A robot arm's first link is an open trough with a timing belt inside. Please design its lid, which keeps belt dust away from the wafers that travel above. It goes on before the arm's second link, and comes off only once that link is removed.

Seen from above, with the shoulder axis as origin and x along the link, the trough's outline is an arc of radius 54 mm about the origin, one of 40 mm about x 190, and their common tangents. Two pillars level with the rim, at x 75 and 125 on the centre line, have M3 threads 9 mm deep.

At x 190 the elbow's hub comes up through the lid. It is 54 mm across and turns. The second link sweeps over the lid, with its underside 6 mm above the trough's rim. Nothing loads the lid but its own weight. Quantity: 40 a year, in a clean room at 20 to 25 °C.

A flat plate does this job: it only has to close the trough and stay under the second link. I cut it by laser from 3 mm 6061 sheet, which needs no tool at 40 a year, then tumble and anodise it.

Its edge follows the trough's outline. With 3 mm of the 6 mm used, 3 mm stays free under the moving link. That link passes right over the screws, so their heads are countersunk flush. An M3 countersink is 1.9 mm deep and leaves 1.1 mm of sheet under it.

The hole for the hub is 55 mm, 0.5 mm clear all round. Nothing rubs there, so no seal sheds particles; how well the narrow ring holds back the dust is to be tested.

Two screws are enough for an unloaded lid.

CAD program (FreeCAD, mm):

```python
"""Upper arm cover."""

import math
import FreeCAD as App
import Part
from FreeCAD import Vector


def polar(r, angle):
    return r * math.cos(math.radians(angle)), r * math.sin(math.radians(angle))


CLEAR = {3: 3.4, 4: 4.5, 5: 5.5, 6: 6.6}
LINK = 190
LINK_LID = 3
UPPER_ARM = (54, 40)
LINK_PILLARS = [(75, 0), (125, 0)]
HUB_FLANGE = 54


def countersunk(m, face, far, at):
    """Holes for ISO 10642 screws, flush with the level "face"."""
    inward = Vector(0, 0, far - face)
    tools = []
    for x, y in at:
        start = Vector(x, y, face)
        tools.append(Part.makeCylinder(CLEAR[m] / 2, abs(far - face), start, inward))
        tools.append(Part.makeCone(1.12 * m, m / 2, 0.62 * m, start, inward))
    return tools


def link_shape(r0, r1, z0, z1):
    """Two circles a link's length apart, and their common tangents."""
    angle = math.degrees(math.acos((r0 - r1) / LINK))
    (x0, y0), (x1, y1) = polar(r0, angle), polar(r1, angle)
    a, b = Vector(x0, y0, z0), Vector(x0, -y0, z0)
    c, d = Vector(LINK + x1, -y1, z0), Vector(LINK + x1, y1, z0)
    outline = Part.Wire([
        Part.Arc(a, Vector(-r0, 0, z0), b).toShape(),
        Part.LineSegment(b, c).toShape(),
        Part.Arc(c, Vector(LINK + r1, 0, z0), d).toShape(),
        Part.LineSegment(d, a).toShape(),
    ])
    return Part.Face(outline).extrude(Vector(0, 0, z1 - z0))


def link_cover(radii):
    cover = link_shape(*radii, 0, LINK_LID)
    cover = cover.cut(Part.makeCylinder((HUB_FLANGE + 1) / 2, LINK_LID, Vector(LINK, 0, 0)))
    for tool in countersunk(3, LINK_LID, 0, LINK_PILLARS):
        cover = cover.cut(tool)
    return cover


result = link_cover(UPPER_ARM)
Part.show(result)
```
